Two lamps light the way ahead of an underwater robot, one on each side of its cage. Each needs a bracket on the cage's upper tube. Sizes are from the tube's axis, which runs fore and aft.

- Tube: 304, 25 mm outside.
- Lamp: 1.9 kg, 144 mm across, 120 mm long, shining ahead. Its axis lies 90 mm outboard and 47 mm below the tube's.
- Its flat back has two M8 threads, 14 mm deep, 32 mm above and below the lamp's axis.
- A cable gland stands out of the middle of the back, 17.3 mm over its corners. The cable is fixed in it, and the lamp must come off without cutting it.
- The bracket should stay behind the lamp's outline where it passes the lamp.
- Jolts of 5 g; foul water; 80 a year.

The fixed cable settles the shape. A closed hole for the gland would trap the lamp, so a slot 22 mm wide opens to the outboard edge and the lamp slides in sideways with its cable on.

The rest is a flat plate across the tube, laser-cut from 6 mm 304. Its inner edge has a half-round notch of 25 mm that fits over the outboard half of the tube; this places the plate and gives a long weld. Two 9 mm holes take M8 × 16 screws, which reach 10 mm into the lamp.

At 5 g the lamp weighs 93 N, and a jolt fore and aft is the worst. Acting 90 mm out, it bends the 49 mm root at 93 × 90 / (49 × 6² / 6) = 28 MPa. The plate ends 24 mm beyond the lamp's axis, well inside its outline. Turned over, the same blank fits the other side.

CAD program (FreeCAD, mm):

```python
"""Lamp bracket. x runs outboard from the robot's middle plane and y runs up; the tube's axis lies at (178, 625)."""

import math
import FreeCAD as App
import Part
from FreeCAD import Vector

HOOP = (25, 2)
HOOP_Y = 178
HOOP_Z = 625
LAMP_AT = (140, 268, 578)
LAMP_SCREW = 32
LAMP_BRACKET_T = 6


def polar(r, angle, about=(0, 0)):
    return Vector(about[0] + r * math.cos(math.radians(angle)), about[1] + r * math.sin(math.radians(angle)), 0)


def outline(*corners):
    """A face through corners (x, y) or (x, y, radius); the first is sharp."""
    spots = [(Vector(c[0], c[1], 0), c[2] if len(c) > 2 else 0) for c in corners]
    spots.append(spots[0])
    edges, last = [], spots[0][0]
    for (a, _), (b, r), (c, _) in zip(spots, spots[1:], spots[2:]):
        u, v = (a - b).normalize(), (c - b).normalize()
        half = u.getAngle(v) / 2
        start, end = b + u * (r / math.tan(half)), b + v * (r / math.tan(half))
        edges.append(Part.LineSegment(last, start).toShape())
        if r:
            middle = b + (u + v).normalize() * (r / math.sin(half) - r)
            edges.append(Part.Arc(start, middle, end).toShape())
        last = end
    edges.append(Part.LineSegment(last, spots[-1][0]).toShape())
    return Part.Face(Part.Wire(edges))


def link(a, ra, b, rb):
    """A face round two circles."""
    way = math.degrees(math.atan2(b[1] - a[1], b[0] - a[0]))
    lean = math.degrees(math.acos((ra - rb) / math.dist(a, b)))
    p, q, r, s = polar(ra, way - lean, a), polar(rb, way - lean, b), polar(rb, way + lean, b), polar(ra, way + lean, a)
    return Part.Face(Part.Wire([
        Part.LineSegment(p, q).toShape(),
        Part.Arc(q, polar(rb, way, b), r).toShape(),
        Part.LineSegment(r, s).toShape(),
        Part.Arc(s, polar(ra, way + 180, a), p).toShape(),
    ]))


def holes(d, *points):
    # turned so that the cylinder's seam is on the -x side, clear of the plate at the hoop
    return [
        Part.makeCylinder(d / 2, LAMP_BRACKET_T, Vector(x, y, 0)).rotated(Vector(x, y, 0), Vector(0, 0, 1), 180)
        for x, y in points
    ]


_, y, z = LAMP_AT
thickness = Vector(0, 0, LAMP_BRACKET_T)
bracket = outline((HOOP_Y, HOOP_Z + 19), (HOOP_Y, HOOP_Z - 30), (y - 10, z - 46, 20), (y + 24, z - 46, 20), (y + 24, z + 48, 20)).extrude(thickness)
cutters = holes(HOOP[0], (HOOP_Y, HOOP_Z))
cutters += holes(9, (y, z - LAMP_SCREW), (y, z + LAMP_SCREW))
cutters.append(link((y, z), 11, (y + 40, z), 11).extrude(thickness))  # the lamp's gland slides in
for cutter in cutters:
    bracket = bracket.cut(cutter)

result = bracket
Part.show(result)
```
